A screw slides up and down in a leg drive while its nut turns. The part on the screw's upper end has three jobs: keep the screw from turning, stop it at both ends of a 48 mm stroke, and carry a magnet for position sensors.

- Screw end: shoulder 7.5 mm across, M4 stud 9 mm long, nut 3.2 mm tall. The part must be set square to the strut below and then locked.
- Guide: a slot 11.6 mm wide in hard-anodised aluminium, greased. Along the slot there is room for 17.2 mm.
- Stops: rubber pads, 15 × 11.4 mm, with an 8.4 mm hole.
- Magnet: 3 mm across, 2 mm thick, facing forward along the slot, as near the sensors as it can be.
- Loads: 0.25 N m of torque; 700 N on a stop, 1,400 N in a stumble.
- Quantity: 20 a year.

The part rubs on anodised aluminium and holds a magnet, so it should slide well and be non-magnetic. Brass does both and mills cleanly.

It is a block 16 × 11.4 × 5 mm. The 11.4 mm leaves 0.1 mm at each flank in the slot. The 16 mm length gives the torque a long arm: between the rounded corners, 0.25 N m / 0.014 m is only 18 N at the flanks' ends. The 5 mm height leaves 0.8 mm of stud above the nut. Its faces cover nearly the whole of each rubber pad, so a stop load spreads over it.

The 4.1 mm bore turns freely on the stud until the collar is square. Then the nut clamps it to the shoulder, and an M2.5 set screw from behind locks it.

The magnet's hole is 2.2 mm deep in the front face, so the magnet lies 0.2 mm under the surface: close to the sensors, but never the first thing to touch.

The model, in CadQuery:

```python
"""Stop collar. It is turned square to the strut below, then clamped to the screw's shoulder by its nut and locked by a set screw."""

import cadquery as cq

BREAK = 0.3
COLLAR_SIZE, COLLAR_H, COLLAR_R, COLLAR_BORE = (16, 11.4), 5, 1, 4.1  # its flanks slide in the slot: the screw can't turn, and the magnet faces the sensors
MAGNET_D, MAGNET_T = 3, 2
MAGNET_SEAT, MAGNET_HOLE = COLLAR_SIZE[0] / 2 - MAGNET_T - 0.2, MAGNET_D + 0.05

part = (
    cq.Workplane("XY")
    .box(*COLLAR_SIZE, COLLAR_H, centered=(True, True, False))
    .edges("|Z")
    .fillet(COLLAR_R)
    .faces(">Z")
    .edges()
    .chamfer(BREAK)
    .faces(">Z")
    .workplane(origin=(0, 0, COLLAR_H))
    .hole(COLLAR_BORE)
)
magnet_hole = (
    cq.Workplane("YZ", origin=(MAGNET_SEAT, 0, COLLAR_H / 2))
    .circle(MAGNET_HOLE / 2)
    .extrude(COLLAR_SIZE[0])
)
screw_hole = (
    cq.Workplane("YZ", origin=(0, 0, COLLAR_H / 2))
    .circle(1.25)  # M2.5
    .extrude(-COLLAR_SIZE[0])
)

result = part.cut(magnet_hole).cut(screw_hole)
```
